Under the hot chamber of a vacuum oven, this part keeps heat from a steel deck with electrics below. Positions are from the centre line and the front edge of the lagging; heights from the deck's top.

- Side boards stand 262 mm either side; a rear board stands at 474 mm.
- The chamber stands on four loose pads, 74 mm across the oven, 56 mm front to back, with 11 mm corner radii. They are centred 225 mm either side, at 120 and 315 mm. This part must locate them while the chamber is lowered, and let its feet rise from them.
- Wires come up through four grommets with 24 mm collars, to the right: 240 and 190 mm out at 445 mm, 230 out at 255, 235 out at 185.
- Steel hoops round the chamber come down to 79.5 mm. Heater wires need 30 mm of height beneath them.
- Chamber temperature: up to 200 °C.
- 300 a year.

The chamber's weight goes through its pads straight to the deck, so this board only insulates and locates. That allows soft ceramic fibre board, which stands the heat.

It fills the space between the other boards, 524 x 474 mm. At 40 mm thick it leaves 39.5 mm under the hoops for the wires. With a conductivity of 0.08 W/m K, and 200 °C above and 40 °C below, it passes 0.08 x 0.524 x 0.474 x 160 / 0.04 = 79 W.

Four notches, 57 mm wide, hold the pads with 0.5 mm to spare on each guided edge. They go right through, so the feet can rise, and open to the sides, because the pads reach the side boards and a closed notch would have no wall left there. The side boards go in after the chamber, so until then a straight notch would let a pad slide outward. Each notch therefore curves in round the pad's outer corners, to a mouth of 42 mm that the 56 mm pad can't pass. The two lips stop the pad after 0.7 mm, or 0.9 mm if their thin tips crumble back to where they are 2 mm thick. Each pad is pushed home in its notch before the chamber is lowered, so that it doesn't stand out into the side board's place. The lips are too soft to hold a pad that the loaded feet drag along, so a chamber that lands off its place is lifted again, not pushed. Their 11 mm corners match the pads and suit a router.

The wire holes are 25 mm, so the grommets' collars sit inside them and the board lies flat. At least 9.5 mm of board remains beside each. The outline is sawn, then notches and holes are routed. Ceramic fibre dust can cause cancer when breathed in, so both are done under extraction and with P3 dust masks.

CAD program (CadQuery, mm):

```python
"""Floor insulation. Here y = 0 lies 95 mm in front of the lagging's front edge."""

import cadquery as cq

BORE = 450
WALL = 4
RING_T = 8
RING_W = 33
SKIN = BORE / 2 + WALL
RING = SKIN + RING_W
SEAT_Y = 87
END_Y = 525
RIB_Y = (236, 381)
BACK_RIB_H = 40
FOOT_X = 225
FOOT_TOE = 42
PAD = (74, 56, 11)
LAGGING = 40
LAGGING_Y = (SEAT_Y + RING_T, END_Y + WALL + BACK_RIB_H)
WIRE_WAY = 25
BOTH = (-1, 1)
GROMMETS = [(240, 540), (190, 540), (230, 350), (235, 280)]


def foot_notches():
    """Open to the sides, with lips round the pads' outer corners; they locate the pads."""
    return (
        cq.Workplane("XY")
        .pushPoints([(s * FOOT_X, y) for s in BOTH for y in (RIB_Y[0] - FOOT_TOE / 2, RIB_Y[1] + RING_T + FOOT_TOE / 2)])
        .rect(PAD[0] + 1, PAD[1] + 1)
        .extrude(LAGGING)
        .edges("|Z")
        .fillet(PAD[2])
    )


wire_ways = cq.Workplane("XY").pushPoints(GROMMETS).circle(WIRE_WAY / 2).extrude(LAGGING)

board = (
    cq.Workplane("XY", origin=(-RING, LAGGING_Y[0], 0))
    .box(2 * RING, LAGGING_Y[1] - LAGGING_Y[0], LAGGING, centered=False)
    .cut(foot_notches())
    .cut(wire_ways)
)

result = board
```
